Design the cover that holds the oil sight glass of a diffusion pump in its housing and shows the operator where the oil should stand. The housing's flange is 160 mm across, faces sideways and has six M6 holes, tapped 14 mm deep, on a 138 mm circle, one of them straight above the centre. Flush with the flange lies a soft cushion ring, 110 mm outside and 90 mm inside, on the glass; the clear bore behind the glass is 86 mm. Measured from the centre, the boiler floor is 17 mm down, the cold oil level 6 mm up and the running level 26 mm up. With the pump evacuated, air pushes the glass inward with about 0.8 kN, so the cover only has to squeeze the glass's O-ring beforehand. It sits in workshop air beside hot oil. Yearly need: 60.

The cover has to press evenly on the cushion and still leave both levels in view. A flat disc does that, so I laser cut it from mild steel plate and paint it.

The window is upright, 32 x 76 mm. It runs from 38 mm below the centre to 38 mm above, which takes in the boiler floor and leaves 12 mm over the running level. Its rounded corners reach 40 mm from the centre, inside the cushion's 45 mm inner radius, so the whole cushion is backed by steel.

Two half-round notches of 2 mm radius in one edge of the window mark the cold and running levels. They are cut with the outline, so they can't wear off or be painted over as a printed mark could. The screw holes also let the cover go on upside down, and the notches would then stand 6 and 26 mm below the centre, the lower one under the boiler floor. So it must always be fitted with both notches above the centre.

The plate is 8 mm thick. An M6 x 20 screw then has 12 mm left for the 14 mm thread. The six 7 mm holes give each screw 0.5 mm of play all round.

The part in CadQuery (millimetres):

```python
"""Sight cover, centred on the origin with y up. SIGHT_Z (its centre) and OIL_LEVELS are heights above the pump's foot."""

import cadquery as cq

SIGHT_Z = 182
SIGHT_D = 160
COVER_T, WINDOW, SIGHT_PCD, SIGHT_SCREWS = 8, (32, 76), 138, 6
OIL_LEVELS = (188, 208)  # cold and running, notched in the window's edge

window = cq.Workplane("XY").rect(*WINDOW).extrude(COVER_T).edges("|Z").fillet(3)
notches = (
    cq.Workplane("XY")
    .pushPoints([(WINDOW[0] / 2, z - SIGHT_Z) for z in OIL_LEVELS])
    .circle(2)
    .extrude(COVER_T)
)

cover = (
    cq.Workplane("XY")
    .circle(SIGHT_D / 2)
    .extrude(COVER_T)
    .faces(">Z")
    .workplane(origin=(0, 0, COVER_T))
    .polarArray(SIGHT_PCD / 2, 30, 360, SIGHT_SCREWS)
    .hole(7)
    .cut(window)
    .cut(notches)
)

result = cover
```
